A full microplate rack weighing 65 N is carried by a folding handle, and this part links that handle to the rack's two sheet-steel walls and guides the upper arms of its two doors. From the rack's centre (y to the back) and the part's mid-height, the walls' outer faces are at x = ±65.8 and their rear flanges at y = 44.7, reaching in to x = ±47, with countersunk M2.5 holes at x = ±52, z = 0 behind and y = -32, z = -15 at the sides; the handle's 3 mm legs are centred at x = ±79 and pivot on M3 screws at y = 10, z = 25. Each door arm, 9 mm thick and centred at z = -15, swings 6.5° outward on a 3 × 40 mm pin at (±77.5, 37), and plates enter from the front and top; 400 a year, wiped with ethanol.

The handle's pull has to reach two thin walls without closing the front or the top, so the bracket is a U behind the shaft, milled from 6061-T6 plate and anodised.

The walls' rear corners seat against machined faces, relieved at the corner bend, which squares the rack. Four M2.5 screws then share the load, on average 65 / 4 = 16 N each. Two sit in the rear. The other two are in fingers that reach forward to y = -40 and are only 12 mm high, enough for one screw.

Round lugs, 6 mm thick, rise beside the handle with 0.5 mm to each leg. Their holes are countersunk outside, so no screw head stands out on a part that people grasp.

Each door arm swings in a 10 mm high pocket in the underside, with 0.5 mm above it. The hinge pin is pressed into the 30 mm of metal over the pocket, which holds it straight although its lower end is free. A 3 mm skin covers the arm outside.

The model, in build123d:

```python
"""Top bracket."""

from build123d import *

CLEAR = {2.5: 2.9, 3: 3.4, 4: 4.5, 5: 5.5}  # clearance holes
SNUG = 0.02
RACK_H, WALL_T, SHAFT_X, SHAFT_Y = 682, 1.5, 64.3, 43.2
WALL_X, WALL_Y = SHAFT_X + WALL_T, SHAFT_Y + WALL_T
REAR_EDGE = 47
BRACKET_Z = (90, 646)
BRACKET_H = 40
BRACKET_X = 87
SLOT_FLOOR = 70
LINK_H, LINK_Z, FINGER_H, LUG_R, LUG_T = 9, 631, 12, 20, 6  # the upper door arm, and the top bracket's fingers and lugs
WALL_SCREW_Y, FLANGE_SCREW = 32, (52, BRACKET_Z[1])
HINGE = (77.5, 37)
PIN_D = 3
HANDLE_W = 10
HANDLE_Y = 10
HANDLE_Z = BRACKET_Z[1] + (BRACKET_H + HANDLE_W) / 2
TOP, FACE, SIDE = Plane.XY, Plane.XZ, Plane.YZ  # their normals point up, to the front and to the right
INWARD, CUT = Plane((0, 0, 0), x_dir=(0, -1, 0), z_dir=(-1, 0, 0)), Mode.SUBTRACT


def boss(plane, d, start, end, at=((0, 0),), mode=Mode.ADD):
    """Cylinders at points of a plane, between two heights over it."""
    with BuildSketch(plane.offset(start)) as circles:
        with Locations(*at):
            Circle(d / 2)
    extrude(circles.sketch, end - start, dir=plane.z_dir, mode=mode)


def holes(plane, d, start, end, at=((0, 0),)):
    boss(plane, d, start, end, at, CUT)


def countersinks(plane, size, at):
    """Seats for ISO 10642 screws."""
    with Locations(plane), Locations(*at):
        CounterSinkHole(CLEAR[size] / 2, 1.12 * size, counter_sink_angle=90)


def sunk_threads(plane, depth, at):
    """M2.5 threads with a countersunk mouth, so that a flat head clamps the sheet in front of them."""
    with Locations(plane), Locations(*at):
        CounterSinkHole(2.5 / 2, 1.7, depth, 90)


def outline(*corners, mode=Mode.ADD):
    """A polygon in the open sketch; a corner's third number is its radius."""
    with BuildSketch() as shape:
        Polygon(*[c[:2] for c in corners], align=None)
        for x, y, radius in (c for c in corners if len(c) == 3):
            fillet(shape.vertices().sort_by_distance((x, y))[0], radius)
    face = shape.face()
    add(face if face.normal_at().Z > 0 else -face, mode=mode)


def symmetric(*half):
    """The corners of a right half, followed by those of the left."""
    return [*half, *[(-x, *rest) for x, *rest in reversed(half)]]


def both(points):
    return [(s * x, y) for s in (1, -1) for x, y in points]


def bracket_plan(*side):
    """A bracket's bowed back and its sides, in the open sketch."""
    with BuildSketch() as plan:
        with BuildLine():
            ThreePointArc(side[0][:2], (0, 62), (-side[0][0], side[0][1]))
            Polyline(*[c[:2] for c in symmetric(*side)])
        make_face()
        for x, y, radius in symmetric(*side):
            fillet(plan.vertices().sort_by_distance((x, y))[0], radius)
    add(plan.sketch)


top, middle, front = BRACKET_H / 2, BRACKET_Z[1], -21
with BuildPart() as bracket:
    with BuildSketch(TOP.offset(-top)):
        bracket_plan((BRACKET_X, 50, 10), (BRACKET_X, front, 2), (BRACKET_X - LUG_T, front, 2), (60, 10, 1))
    extrude(amount=BRACKET_H, dir=(0, 0, 1))
    with BuildSketch(TOP.offset(-top)):
        outline(*symmetric((SLOT_FLOOR, -40), (SLOT_FLOOR, front, 6.5), (BRACKET_X - 3, front), (BRACKET_X - 3, 10)))
    extrude(amount=FINGER_H, dir=(0, 0, 1))
    with BuildSketch():  # the walls' rear corners seat in it
        outline(*symmetric((WALL_X, -50), (WALL_X, WALL_Y, 6.5), (REAR_EDGE - 1, WALL_Y), (REAR_EDGE - 1, 54, 6.5)))
        with Locations(*both([(WALL_X - 5.2, WALL_Y - 5.2)])):
            Circle(6.5)
    extrude(amount=top, both=True, mode=CUT)
    with BuildSketch(TOP.offset(-top)):  # the door arms swing in its underside
        outline((SLOT_FLOOR, -50), (BRACKET_X - 3, -50), (BRACKET_X - 3, HINGE[1] + 7, 6.5), (SLOT_FLOOR, HINGE[1] + 7, 6.5))
        mirror(about=Plane.YZ)
    extrude(amount=LINK_H + 1, dir=(0, 0, 1), mode=CUT)
    for x in (-BRACKET_X, BRACKET_X - LUG_T):
        with BuildSketch(SIDE.offset(x)) as lug:
            with Locations((HANDLE_Y, RACK_H - middle - LUG_R)):
                Circle(LUG_R)
            with Locations((HANDLE_Y, top - LUG_R / 2)):
                Rectangle(2 * LUG_R + 8, LUG_R)
            fillet(lug.vertices().sort_by_distance((HANDLE_Y, RACK_H - middle))[:2], 3.5)
        extrude(amount=LUG_T, dir=(1, 0, 0))
    for plane, s in ((SIDE, 1), (INWARD, -1)):
        countersinks(plane.offset(BRACKET_X), 3, [(s * HANDLE_Y, HANDLE_Z - middle)])
        sunk_threads(plane.offset(-WALL_X), SLOT_FLOOR - WALL_X, [(-s * WALL_SCREW_Y, LINK_Z - middle)])
    sunk_threads(FACE.offset(-WALL_Y), 7, both([(FLANGE_SCREW[0], 0)]))
    holes(TOP, PIN_D - SNUG, -top, top, both([HINGE]))

result = bracket.part
```
